Yearly need: 200 fixed axles for the idler wheel of a belt tensioner.

The axle sits in a steel fork. Measured from the wheel's middle plane, the fork's cheeks run from 27.1 to 36.8 mm on each side, with 20 H7 holes. The fork slides in a pocket 74 mm wide, so nothing may stick out of it. Between the cheeks the axle passes through two sleeves with a 20.02 mm bore, which carry the wheel's bearings, centred 12.9 mm from the middle plane.

The belt pulls with up to 11.5 kN, square to the axle. The axle must not turn or creep sideways. An M5 set screw comes up through each cheek, 32 mm from the middle plane. It must be possible to push the axle in by hand from one side.

Bending decides the material. Each bearing passes on 5.75 kN, 19 mm inward from the middle of its cheek, so the moment is 109 N m. On a 20 mm round that is 139 MPa, which plain C45 holds without heat treatment.

The axle is turned from bar and ground to g6 along its whole length, so it slides through both cheeks and both sleeves from one side. It has no head or shoulder.

At 73 mm long it ends 0.3 mm inside the fork's outer faces and cannot rub on the pocket. Two flats, 6 mm wide and 1 mm deep, lie 32 mm either side of the middle. The set screws press on them and hold the axle against both turning and creeping. Any burr they raise stays below the ground surface, so the axle can still be drawn out. The flats lie within the cheeks, away from the highest bending.

CAD program (OpenSCAD, mm):

```openscad
// Idler axle. Along z; the flats for the set screws face -x.

$fn = 96;

LEAD_IN = 0.5;
AXLE_HOLE = 20;  // H7 in the fork's cheeks
AXLE_D = AXLE_HOLE - 0.01;
AXLE_L = 73;
AXLE_SCREW_Y = 32;
AXLE_FLAT_W = 6;
AXLE_FLAT = 9;

module axle() {
    difference() {
        hull() {
            cylinder(d = AXLE_D, h = AXLE_L - 2 * LEAD_IN, center = true);
            cylinder(d = AXLE_D - 2 * LEAD_IN, h = AXLE_L, center = true);
        }
        for (z = [-AXLE_SCREW_Y, AXLE_SCREW_Y])
            translate([-AXLE_FLAT - AXLE_D / 2, 0, z])
                cube([AXLE_D, AXLE_D, AXLE_FLAT_W], center = true);
    }
}

axle();
```
